A toy's motor unit needs the front half of its gearbox, which also fixes the unit to a 6.4 mm plate with 4.4 mm holes at 8 mm pitch, one of which is instead a 6 mm shaft hole. Datum is the output axis, in line with that shaft hole, on the plate's rear face, x across, y up, z rearward. The output gear has an 8 mm journal at the face and a 20.2 mm wheel. Two 2 mm axles, 14 mm long, stand at (-3.48, 11.75) and (3.52, 18.17); their gears, each a 6.3 mm pinion with a 14.7 mm wheel behind it, start at z 3.1 and 6.6. A flat cover closes the box at z 14.6. Behind it, from z 16.2, a housing 26 mm wide, from y -16 to 40, takes 2.2 × 13 tapping screws at x ±9.2, y -12.2 and 36.2, with 6 mm of grip. No screw may show at the rear. Drive torque reaches 0.09 N m. Volume: 20,000 a year.

The case must hold the gear centres and plug into a toy's grid. I mould it in PA6, which is tough and runs well against the output's journal, in an 8.2 mm bore.

It follows the housing's 26 × 56 mm outline, with 1.6 mm walls. Each axle is pressed into a blind hole, so it can't come out forward. The bosses round the axles rise to 3.0 and 6.5 mm and carry the two gears at their heights.

Four pegs at x ±8, y 0 and 24 enter the plate. Four full pegs would fight over small pitch errors. So one locates, and the other three are 4.0 mm across and touch only on their two lands, as diamond pins do.

The screws enter from the mounting face, where the plate hides them. Their heads sit 9.2 mm deep, which leaves the required 6 mm of thread in the housing.

CAD program (CadQuery, mm):

```python
"""Gear case."""

from math import acos, atan2, cos, degrees, hypot, radians, sin, tan
import cadquery as cq

PITCH = 8
HOLE = 4.4
PEG, PEG_LENGTH, LEAD_IN = HOLE - 0.06, 3.1, 0.4
LAND_SPAN, LAND_WIDTH, LAND_LENGTH = HOLE + 0.06, 0.8, 1.2
DRAFT = 1
RUNNING = 0.2
MODULE = 0.5
PINION_TEETH, WHEEL_TEETH, OUTPUT_TEETH = 10, 28, 39
MOTOR_OFFSET, SLOW_ANGLE = 27, 106.5
CASE_WIDTH, CASE_LOW, CASE_HIGH, CASE_CORNER, CASE_WALL = 26, -16, 40, 2, 1.6
CASE_DEPTH, CASE_FILLET = 14.6, CASE_WALL / 2
CASE_SCREW, CASE_SCREW_INSET, CASE_BOSS, CASE_GRIP = (2.2, 13, 4.2, 1.8), 3.8, 7.2, 6  # sunk in the face that is pegged on
CASE_PEGS = [(x, y) for x in (-PITCH, PITCH) for y in (0, 3 * PITCH)]  # on the plate's grid, about its shaft hole
SLIM_PEG = HOLE - 0.4  # the first peg locates; the others bear on their lands alone, as diamond pins do
FACE_WIDTH = 3
GEAR_GAP = 0.5
AXLE_D = 2
AXLE_BOSS = 4.4
AXLE_Z = 0.9
JOURNAL_D = 8
MOTOR_Z = CASE_DEPTH + CASE_WALL
STAGE = FACE_WIDTH + GEAR_GAP
OUTPUT_Z = 2 * CASE_WALL
SLOW_Z, FAST_Z = (OUTPUT_Z - 0.1 + k * STAGE for k in range(2))
NEAR = MODULE * (PINION_TEETH + WHEEL_TEETH) / 2
FAR = MODULE * (PINION_TEETH + OUTPUT_TEETH) / 2
CASE_SCREWS = [(way * (CASE_WIDTH / 2 - CASE_SCREW_INSET), y) for way in (-1, 1) for y in (CASE_LOW + CASE_SCREW_INSET, CASE_HIGH - CASE_SCREW_INSET)]
CASE_SEAT = MOTOR_Z + CASE_GRIP - CASE_SCREW[1]
SMALL_CLEAR = 2.4
SMALL_WELL = 4.8
CASE_LENGTH = CASE_HIGH - CASE_LOW
RIM = cq.Plane(origin=(0, (CASE_HIGH + CASE_LOW) / 2, CASE_DEPTH), xDir=(1, 0, 0), normal=(0, 0, -1))  # looking into the case


def polar(radius, angle):
    return radius * cos(radians(angle)), radius * sin(radians(angle))


def turned(*profile):
    """A solid of revolution about z, from (radius, z) corners."""
    return cq.Workplane("XZ").polyline(profile).close().revolve(360, (0, 0, 0), (0, 1, 0))


def post(diameter, root, tip, draft=DRAFT):
    """A drafted post of that diameter at the height root, narrowing to the height tip."""
    return turned((0, root), (diameter / 2, root), (diameter / 2 - abs(tip - root) * tan(radians(draft)), tip), (0, tip))


def peg(length=PEG_LENGTH, diameter=PEG):
    """Along z, with its two lands on y."""
    r, land = diameter / 2, min(LAND_LENGTH, length - 2 * LEAD_IN)
    lands = turned((0, -0.5), (LAND_SPAN / 2, -0.5), (LAND_SPAN / 2, land), (r - 0.02, land + LEAD_IN), (0, land + LEAD_IN))
    lands = lands.intersect(cq.Workplane("XY").box(LAND_WIDTH, 2 * HOLE, 2 * HOLE))
    return lands.union(turned((0, -0.5), (r, -0.5), (r, length - LEAD_IN), (r - LEAD_IN, length), (0, length)))


def meeting(a, ra, b, rb):
    """The point at ra from a and rb from b, to the left of the way from a to b."""
    d = hypot(b[0] - a[0], b[1] - a[1])
    x, y = polar(ra, bearing(a, b) + degrees(acos((ra * ra + d * d - rb * rb) / (2 * ra * d))))
    return a[0] + x, a[1] + y


def bearing(a, b):
    return degrees(atan2(b[1] - a[1], b[0] - a[0]))


MOTOR_AT = (0, MOTOR_OFFSET)
SLOW_AT = polar(FAR, SLOW_ANGLE)
FAST_AT = meeting(MOTOR_AT, NEAR, SLOW_AT, NEAR)


def case_hollow():
    """The room inside the walls, drafted from the rim to the floor; a screw's boss fills each corner."""
    spread = CASE_BOSS - 2 * CASE_SCREW_INSET
    outline = (
        cq.Sketch()
        .rect(CASE_WIDTH - 2 * CASE_WALL, CASE_LENGTH - 2 * CASE_WALL)
        .rarray(CASE_WIDTH + spread, CASE_LENGTH + spread, 2, 2)
        .rect(2 * CASE_BOSS, 2 * CASE_BOSS, mode="s")
        .reset()
        .vertices("not (<X or >X or <Y or >Y)")
        .fillet(CASE_BOSS / 2)
        .reset()
        .vertices("<X or >X or <Y or >Y")
        .fillet(1.25 * CASE_FILLET)
        .reset()
    )
    return (
        cq.Workplane(RIM)
        .placeSketch(outline)
        .extrude(CASE_DEPTH - CASE_WALL, taper=DRAFT / 2)
        .faces("<Z")
        .edges()
        .fillet(CASE_FILLET)
    )


def gear_case_room():
    room = case_hollow()
    for (x, y), z in ((SLOW_AT, SLOW_Z), (FAST_AT, FAST_Z)):
        room = room.cut(post(AXLE_BOSS, CASE_WALL, z - 0.1).translate((x, y, 0)))
    return room


case_outline = cq.Sketch().rect(CASE_WIDTH, CASE_LENGTH).vertices().fillet(CASE_CORNER).reset()
part = cq.Workplane(RIM).placeSketch(case_outline).extrude(CASE_DEPTH, taper=DRAFT)
part = part.cut(gear_case_room())

first = CASE_PEGS[0]
for at in CASE_PEGS:
    pin = peg(diameter=PEG if at == first else SLIM_PEG)
    pin = pin.rotate((0, 0, 0), (1, 0, 0), 180).rotate((0, 0, 0), (0, 0, 1), bearing(first, at))
    part = part.union(pin.translate((*at, 0)))

part = part.cut(cq.Workplane("XY").circle((JOURNAL_D + RUNNING) / 2).extrude(CASE_WALL))
part = part.cut(
    cq.Workplane("XY", origin=(0, 0, AXLE_Z))
    .pushPoints([SLOW_AT, FAST_AT])
    .circle(AXLE_D / 2 - 0.02)
    .extrude(CASE_DEPTH)
)
for x, y in CASE_SCREWS:
    part = part.cut(post(SMALL_WELL, 0, CASE_SEAT, DRAFT / 2).translate((x, y, 0)))
    part = part.cut(post(SMALL_CLEAR + 0.1, CASE_DEPTH, CASE_SEAT, DRAFT / 2).translate((x, y, 0)))

result = part
```
